The hinge bores in both sides of a crawler's camera head must be closed against sewage, yet opened again for service.

- Head: 6061 aluminium. Each bore is 16.00 mm, with a 0.4 mm lead-in, and starts at the floor of a recess 21.4 mm wide and 1.5 mm deep in the head's side.
- Leads cross the bore 4.25 mm below that floor.
- A lift arm sweeps past 1.0 mm outside the head's side.
- Gas inside at up to 1 bar.
- No access from inside once the head is built.
- 800 a year.

With 1.0 mm outside and leads close inside, there is no room for screw heads, so I make a cap that presses in. Its spigot is 16.05 mm in diameter, 0.05 mm over the bore, and 4 mm long, just short of the leads. Gas at 1 bar pushes it out with only 20 N.

A press fit alone may leak along a scratch, so a 1.5 mm O-ring sits in a groove at the middle of the spigot. The flange, 21 mm wide and 2 mm thick, stops on the recess floor and stands 0.5 mm proud. That leaves 0.5 mm to the arm.

To get it out, a fitter turns a puller's screw into a blind M3 thread in the outer face. The hole ends inside the cap, so it makes no leak. The cap is turned from 6061 bar, like the head, so both grow alike with heat and the fit stays the same.

The model, in build123d:

```python
"""Pin cap."""

from build123d import *

Z = Vector(0, 0, 1)
PITCH = {2: 0.4, 2.5: 0.45, 3: 0.5, 4: 0.7, 5: 0.8, 8: 1.25}
LEAD_IN = 0.4
TIGHT = 0.05
CORD = 1.5
HEAD_BUSH = (14, 16, 5)
PIN_CAP_D = 21


def facing(at, way, across=None):
    """The place at a point whose z points that way."""
    return Plane(origin=at, z_dir=way, x_dir=across).location


def outline(*corners):
    """A sketch through corners (u, v), or (u, v, radius) where one is rounded."""
    with BuildSketch() as s:
        Polygon(*(c[:2] for c in corners), align=None)
        for u, v, radius in (c for c in corners if len(c) > 2):
            fillet(s.vertices().sort_by_distance((u, v, 0))[0], radius)
    return s.sketch


def turned(*profile, mode=Mode.ADD):
    """Revolves corners (r, z) about z; a third number is a radius, or a chamfer if it is negative."""
    points = []
    for a, b, c in zip(profile[-1:] + profile[:-1], profile, profile[1:] + profile[:1]):
        if len(b) > 2 and b[2] < 0:
            points += [tuple(Vector(b[:2]) - (Vector(p[:2]) - Vector(b[:2])).normalized() * b[2])[:2] for p in (a, c)]
        else:
            points.append(b)
    revolve(Plane.XZ.location * outline(*points), Axis.Z, mode=mode)


def lathed(*profile):
    with BuildPart() as p:
        turned(*profile)
    return p.part


def drill(spots, way, *steps, sink=0):
    """Holes from the spots that way, in steps (diameter, depth); sink is the diameter of a 90 degree countersink."""
    profile, top = [(0, 0)], 0
    if sink:
        profile, top = [(0, 0), (sink / 2, 0)], (sink - steps[0][0]) / 2
    for d, depth in steps:
        profile, top = profile + [(d / 2, top), (d / 2, depth)], depth
    tool = lathed(*profile, (0, top))
    add([facing(spot, way) * tool for spot in spots], mode=Mode.SUBTRACT)


def thread(size, depth, pitch=None):
    """The two steps of a blind tapped hole."""
    pitch = pitch or PITCH[size]
    return (size, depth), (round(size - pitch + 0.001, 1 if size > 3 else 2), depth + 1.6 * pitch)


def ring_groove(r, z, cord=CORD):
    """Corners of an O-ring groove in a shaft of radius r, centred on z, going toward +z."""
    root, half = r - 0.77 * cord, 0.7 * cord
    return (r, z - half), (root, z - half), (root, z + half), (r, z + half)


r = (HEAD_BUSH[1] + TIGHT) / 2
with BuildPart() as p:
    turned((0, -4), (r, -4, -LEAD_IN), *ring_groove(r, -2), (r, 0), (PIN_CAP_D / 2, 0), (PIN_CAP_D / 2, 2, -LEAD_IN), (0, 2))
    drill([(0, 0, 2)], -Z, *thread(3, 3))  # to draw it out by

result = p.part
```
